Behind each arm post of a wooden armchair, a short stick ties the arm down to the seat when someone leans back, with a pull estimated at 340 N. Measure along its axis from the seat's top face: the seat's 13 mm socket is 19 mm deep and leans 26° from square, while the arm's 13 mm socket opens at about 183 mm, leans 29° from square and ends at 204 mm. The chair lives indoors, and each one has a left and a right stick, identical, making 12,000 a year.

A pull of 340 N is small for the wood and matters only to the glue. The foot offers π × 12.8 × 19 = 764 mm² of side surface, so the glue sees about 0.45 MPa.

I turn the stick from ash, 222 mm long. Both ends are 12.8 mm in their 13 mm sockets, with 1 mm chamfers, and the tip leaves 1 mm for surplus glue.

The slant decides how far the ends stay parallel. At the seat, one side of the mouth stands 3 mm higher along the stick than its centre, so the foot is parallel to 5 mm above the face. At the arm the tip fills 20 mm plus nearly 4 mm of slant, so 30 mm is parallel.

Between them a single swell of 21 mm, 80 mm up, is blended with a 350 mm radius.

The part in CadQuery (millimetres):

```python
"""Short spindle."""

import cadquery as cq

PLAY = 0.2  # glue line, off each tenon's diameter
LEAD = 1
SPINDLE_FOOT = 19
SHORT_D = 13
SHORT_TURNING = (22, 80, 350)  # diameter, z, blend radius
FOOT_CLEAR, ARM_TENON = 5, 30  # parallel lengths over the seat and at the arm

length = 203  # from the seat to the tip in the arm

tenon_r = (SHORT_D - PLAY) / 2
d, z, radius = SHORT_TURNING

# Half profile, with a chamfered tenon at each end
profile = (
    cq.Sketch()
    .polygon([
        (0, -SPINDLE_FOOT),
        (tenon_r - LEAD, -SPINDLE_FOOT),
        (tenon_r, -SPINDLE_FOOT + LEAD),
        (tenon_r, FOOT_CLEAR),
        (d / 2, z),
        (tenon_r, length - ARM_TENON),
        (tenon_r, length - LEAD),
        (tenon_r - LEAD, length),
        (0, length),
        (0, -SPINDLE_FOOT),
    ])
    .vertices(cq.selectors.NearestToPointSelector((d / 2, z, 0)))
    .fillet(radius)
)

result = cq.Workplane("XZ").placeSketch(profile).revolve(360, (0, 0, 0), (0, 1, 0))
```
